- Passes a spring's push to a toy dart, then stops while the dart flies on.
- Datum: the stop face at the front of its barrel, measured backward.
- Barrel: 5.9 mm bore at the stop, widening to 6.5 mm at 29.1 mm. A 3.9 mm hole in the stop face lets the dart through.
- Travel: 19 mm, ending at the stop.
- Dart: about 1.2 g, with a flat tail 1.8 mm across.
- Spring: 5.4 mm outside, 4.6 mm inside, seated at 29.1 mm over a peg 2 mm high. When cocked it is 7.1 mm long and pushes with 3.9 N.
- Each shot releases 39 mJ, at about 7 m/s.
- Dry, indoors, without upkeep.
- 150,000 a year.

Whatever the plunger weighs takes energy from the dart and lands on the stop. So it is small: about 100 mm³ of acetal, or 0.14 g against the dart's 1.2 g. At 7 m/s it brings only 3.4 mJ to the stop. Acetal also slides dry.

The head is 5.6 mm across, with 0.3 mm of play at the stop. It is 3 mm long, because cocked at 19 mm it must leave 7.1 mm for the spring. Its front edge is bevelled by 0.3 mm, which leaves a flat 5 mm face. That overlaps the 3.9 mm hole by 0.55 mm all round.

A tapered spigot, 4.2 mm at its root and 3 mm long, centres the spring. When cocked, it ends 2.1 mm short of the peg at the other end. The spigot is hollow, to save mass and avoid a thick core, and leaves 1.6 mm of solid material behind the dart's tail. It is injection moulded.

The model, in build123d:

```python
"""Plunger."""

from functools import cache
from build123d import *

def turned(profile, axis=Axis.Z):
    """A body of revolution from (radius, height) corners."""
    place = Plane(axis.position, z_dir=axis.direction)
    return Solid.revolve(Face(Wire.make_polygon([place.from_local_coords((r, 0, h)) for r, h in profile])), 360, axis)


def solids(shapes):
    return [s for shape in shapes if shape is not None for s in shape.solids()]


def join(*shapes):
    add(solids(shapes), clean=False)


PLUNGER_D = 5.6
PLUNGER_LENGTH = 3


@cache
def make_plunger():
    """From its face, which pushes the dart."""
    r = PLUNGER_D / 2
    with BuildPart() as piece:
        join(turned([(0, 0), (r - 0.3, 0), (r, -0.3), (r, -PLUNGER_LENGTH), (2.1, -PLUNGER_LENGTH), (1.8, -PLUNGER_LENGTH - 3),
                     (1, -PLUNGER_LENGTH - 3), (0.9, -1.6), (0, -1.6)]))
    return piece.part


result = make_plunger()
```
